Needed: 150 a year of the crank that turns a motor's rotation into a circular shake of 1.5 mm radius, at up to 750 rpm, for a heated block of 0.6 kg with its vials. Heights are from the motor's face: a plate covers that face up to 3 mm, the 5 mm shaft ends at 20 mm and has a flat 0.5 mm deep along its last 14 mm, two bearings of 12 mm bore and 5 mm width carry the block and must sit from 5 to 15 mm, and the hot block's underside is at 22 mm. The bearings' height must come out the same on every unit without adjustment, since vial caps pass close under a lid, and the motor gives 0.16 N m at most.

The load is small: 0.6 kg on a 1.5 mm radius at 750 rpm pulls with 5.6 N, and the block's weight adds about 6 N downward. Repeating the height matters more.

So the bore is blind. It is 16 mm deep, and its floor stands on the shaft's end; the set screw only drives. The 15 mm from that floor down to the collar that carries the inner rings then set their height. The collar is 15 mm across and 1 mm thick, and it clears the plate by 1 mm. The floor is 1 mm thick too, which leaves 1 mm under the hot block.

The journal is 12 mm for the bearings. With the 5 mm bore set off by 1.5 mm, the thin side still has 2 mm of wall. The M3 set screw enters on the thick side, 18 mm up and above both bearings, so it can be reached when they are on, and it lies below the surface. I turn it from 303 bar and bore the off-centre hole on the mill.

The model, in OpenSCAD:

```openscad
// Eccentric. The floor of its bore stands on the shaft's end, and so sets the vials' caps 2.6 under the lid; the set screw only drives. Drawn with the motor's face at z = 26, and the journal's axis on the z axis

$fn = 96;
eps = 0.01;

MOTOR_SHAFT = 5;
AGITATOR_WELL = 16;
ORBIT = 1.5;
BEARER_Z = [31, 42];
MOUNT_H = 10;
MOTOR_PLATE_Z = AGITATOR_WELL + MOUNT_H;
SHAKER_SHAFT_L = 20;
CRANK_Z = [30, 47];
CRANK_D = 12;

low = CRANK_Z[0];
top = CRANK_Z[1];
shoulder = BEARER_Z[0];

module crank() {
    difference() {
        rotate_extrude()
            polygon([
                [0, low], [7.5, low], [7.5, shoulder], [CRANK_D / 2, shoulder],
                [CRANK_D / 2, top - 0.4], [CRANK_D / 2 - 0.4, top], [0, top]
            ]);
        translate([0, ORBIT, low - eps])
            cylinder(d = MOTOR_SHAFT, h = MOTOR_PLATE_Z + SHAKER_SHAFT_L - low + eps);
        translate([0, ORBIT, top - 3])
            rotate([90, 0, 0])
                cylinder(d = 3, h = 8);
    }
}

crank();
```
